We need an upright wall across the front of a robot's hull, to hold the side walls apart and prop the deck ahead of the mast. Heights are from the ground, y from the centre line.

The side walls are 5 mm thick with inner faces at y = ±173. Each has two slots, 14.5 mm long and 5.5 mm wide, centred at heights 72 and 116, and a 4.5 mm hole at 94 on the same line. The deck's underside is at 130. It is 5 mm thick, with slots 30.5 x 5.5 mm at y = ±110 and countersunk M4 holes at y = ±55. A sloping panel below reaches up to 56.4.

When the arm is loaded the deck presses down with about 130 N. Indoor use, five robots a year, one wall in each.

A flat wall with all its joints on its edges suits laser-cut 5 mm ABS, with no tooling for five pieces. It stands from height 60 to 130, which leaves 3.6 mm over the sloping panel, and is 346 mm wide between the side walls.

Tabs locate it: two of 14 mm at each end and two of 30 mm on top, each as long as the neighbour's sheet is thick. They take the sideways loads, so the screws only clamp.

Each screw enters a slot 4.4 mm wide and 13 mm deep, crossed by a pocket for an M4 nut 6 mm in from the edge. An M4 x 16 screw through a 5 mm neighbour reaches 11 mm in, past the nut. Tapped threads in the edge of 5 mm plastic would split it.

Nothing stands under the wall, so it carries the 130 N as a beam to its end tabs. With the whole load at mid-width the moment is 130 x 346 / 4 = 11,200 N mm. On a section 5 mm thick and 70 mm high that makes 2.8 MPa, and the same at the top screw slots, where 57 mm of height is left; ABS yields at about 40 MPa. Each end hands 65 N to its side wall, and even one 14 x 5 mm tab alone would see only 0.9 MPa in shear.

CAD program (build123d, mm):

```python
"""Front wall, drawn lying flat: x is the height from the ground, y runs across the hull, and z runs back from the wall's front face."""

from build123d import *

CUT = Mode.SUBTRACT
SHEET = 5
DECK_Z = 130
HULL_HALF = 173
DECK_TAB = 30
CROSS_TAB_Y, CROSS_BOLT_Y, FLOOR_TAB_Y, FLOOR_BOLT_Y = 110, 55, 40, 82
NUT_DEPTH, BOLT_DEPTH = 6, 13  # T-slots for M4, each nut held in by a dab of epoxy
FLOOR_Z, SHELF_Z = 23, 85
FLOOR_TOP, SHELF_TOP = FLOOR_Z + SHEET, SHELF_Z + SHEET
FRONT_X, MAST_BULKHEAD_X, BATTERY_BULKHEAD_X, REAR_X = 66, -49, -149, -258
PANELS = {
    "Floor": (0, FLOOR_Z, 0, -159, 35, [(-132, 24), (-62, 24), (14, 24)], [-100, -23]),
    "Chin panel": (40, 26, 45, 0, 38, [(6, 10), (32, 10)], [19]),
    "Front wall": (FRONT_X, 0, 90, 60, DECK_Z, [(72, 14), (116, 14)], [94]),
    "Mast bulkhead": (MAST_BULKHEAD_X, 0, 90, FLOOR_TOP, DECK_Z, [(48, 20), (108, 20)], [78]),
    "Battery bulkhead": (BATTERY_BULKHEAD_X, 0, 90, FLOOR_TOP, DECK_Z, [(48, 20), (108, 20)], [78]),
    "Caster shelf": (0, SHELF_Z, 0, REAR_X - SHEET, BATTERY_BULKHEAD_X - SHEET, [(-236, 20), (-180, 20)], [-208]),
    "Rear panel": (REAR_X, 0, 90, SHELF_TOP, DECK_Z, [(102, 12)], [119]),
}
HATCH_BOLT_Y = 157


def patch(x0, x1, y0, y1, mode=Mode.ADD, r=0):
    with Locations(((x0 + x1) / 2, (y0 + y1) / 2)):
        if r:
            RectangleRounded(abs(x1 - x0), abs(y1 - y0), r, mode=mode)
        else:
            Rectangle(abs(x1 - x0), abs(y1 - y0), mode=mode)


def t_slots(slots):
    """Slots for an M4 screw and its nut, each running into the sheet from (x, y) on its edge at an angle."""
    with Locations(*[Pos(x, y) * Rot(0, 0, angle) for x, y, angle in slots]):
        patch(0, BOLT_DEPTH, -2.2, 2.2, CUT)
        patch(NUT_DEPTH, NUT_DEPTH + 3.5, -3.6, 3.6, CUT)


def panel_slots(name):
    start, end, _, bolts = PANELS[name][3:]
    slots = [(bolt, side * HULL_HALF, -90 * side) for side in (-1, 1) for bolt in bolts]
    if name.endswith("bulkhead"):
        slots += [(start, side * FLOOR_BOLT_Y, 0) for side in (-1, 1)]
    upper = {"Front wall": CROSS_BOLT_Y, "Mast bulkhead": CROSS_BOLT_Y, "Battery bulkhead": HATCH_BOLT_Y}
    return slots + [(end, side * upper[name], 180) for side in (-1, 1) if name in upper]


def panel_outline(name):
    start, end, tabs, _ = PANELS[name][3:]
    with BuildSketch() as outline:
        patch(start, end, -HULL_HALF, HULL_HALF)
        for middle, width in tabs:
            patch(middle - width / 2, middle + width / 2, -HULL_HALF - SHEET, HULL_HALF + SHEET)
        for side in (-1, 1):
            if name in ("Front wall", "Mast bulkhead"):
                patch(end, end + SHEET, side * (CROSS_TAB_Y - DECK_TAB / 2), side * (CROSS_TAB_Y + DECK_TAB / 2))
            if name.endswith("bulkhead"):
                patch(start - SHEET, start, side * (FLOOR_TAB_Y - DECK_TAB / 2), side * (FLOOR_TAB_Y + DECK_TAB / 2))
        t_slots(panel_slots(name))
    return outline.sketch


with BuildPart() as wall:
    extrude(panel_outline("Front wall"), SHEET)

result = wall.part
```
